One shaft carries the gear and propeller of a small drone's rotor. All heights are along its axis, from the ground.

Two ball bearings with 3 mm bores sit at 31 to 33.5 mm and 45.1 to 47.6 mm. A loose spacer, 5 mm across, lies under the lower one, with its underside at 29.9 mm. The rotor's lift of 1.9 N must pass into that face. Space below is free to 25 mm within 3.3 mm radius.

A plastic gear has a 3.0 mm bore from 55.5 to 64 mm, with more room below; it must stay fixed to the shaft with no added part. Its teeth, at 50.5 mm, push sideways with 2.0 N. Propeller and spinner stack on the gear up to 66.6 mm, with 3.3 mm holes. Their M1.6 x 4 flanged screw must tighten on metal, not plastic.

Top speed is 6,700 rpm, in dry air. The bearings go on from below. 200,000 a year.

Loads are small: 2.0 N acting 4.15 mm above the upper bearing's middle gives 8 N·mm, or about 3 MPa in a 3 mm shaft. Fit and running truth decide instead. The shaft is turned from 303 stainless steel, which cuts freely and needs no plating, and ground to 3.0 mm where the bearings sit.

It is 39.1 mm long, from 27.5 to 66.6 mm. Its top is level with the spinner's floor, so the screw's flange tightens on the shaft's end. The M1.6 thread is 4.6 mm deep for the 4 mm screw, in a 5.6 mm hole, with a 0.75 mm wall round the thread.

The top 10.6 mm is knurled to 3.1 mm. It bites 8 mm of the gear's bore, and the bearings, fitted from below, never cross it.

A 2.3 mm groove, 0.65 mm wide, takes a standard E-clip under the spacer. At 1.9 N its core carries under 0.5 MPa. Both ends have 0.3 mm chamfers.

The model, in FreeCAD:

```python
"""Rotor shaft. Ground under the bearings, knurled under the gear, grooved for a DIN 6799 clip and tapped M1.6.
The solid's z = 0 is the shaft's lower end, 27.5 mm above the ground; the heights below are from the ground."""

import FreeCAD as App
import Part
from FreeCAD import Vector

BEARING = (3, 6, 2.5)  # MR63ZZ
BEARING_Z = (31, 45.1)
SPACER_L = 1.1
DRIVE_TOP = 64
SHAFT_D, KNURL_D, KNURL_L = BEARING[0], 3.1, 8
HUB_WEB, SPINNER_FLOOR = 1.4, 1.2
SHAFT_Z = (27.5, DRIVE_TOP + HUB_WEB + SPINNER_FLOOR)  # it runs through both, so that the screw tightens on steel
CLIP_GROOVE_D = 2.3
CLIP_GROOVE_W = 0.65
CLIP_Z = BEARING_Z[0] - SPACER_L - CLIP_GROOVE_W
M16_D = 1.6
M16_CORE_D = 1.25
SHAFT_THREAD_L, SHAFT_HOLE_L = 4.6, 5.6

length = SHAFT_Z[1] - SHAFT_Z[0]
knurl_l = SHAFT_Z[1] - DRIVE_TOP + KNURL_L
shaft = Part.makeCylinder(SHAFT_D / 2, length)
knurl = Part.makeCylinder(KNURL_D / 2, knurl_l, Vector(0, 0, length - knurl_l))
shaft = shaft.fuse(knurl).removeSplitter()

ends = [e for e in shaft.Edges
        if abs(e.CenterOfMass.z) < 1e-4 or abs(e.CenterOfMass.z - length) < 1e-4]
shaft = shaft.makeChamfer(0.3, ends)

groove_at = Vector(0, 0, CLIP_Z - SHAFT_Z[0])
groove = Part.makeCylinder(SHAFT_D, CLIP_GROOVE_W, groove_at).cut(
    Part.makeCylinder(CLIP_GROOVE_D / 2, CLIP_GROOVE_W, groove_at))
shaft = shaft.cut(groove)

shaft = shaft.cut(Part.makeCylinder(M16_D / 2, SHAFT_THREAD_L, Vector(0, 0, length - SHAFT_THREAD_L)))
shaft = shaft.cut(Part.makeCylinder(M16_CORE_D / 2, SHAFT_HOLE_L, Vector(0, 0, length - SHAFT_HOLE_L)))

result = shaft.removeSplitter()
Part.show(result)
```
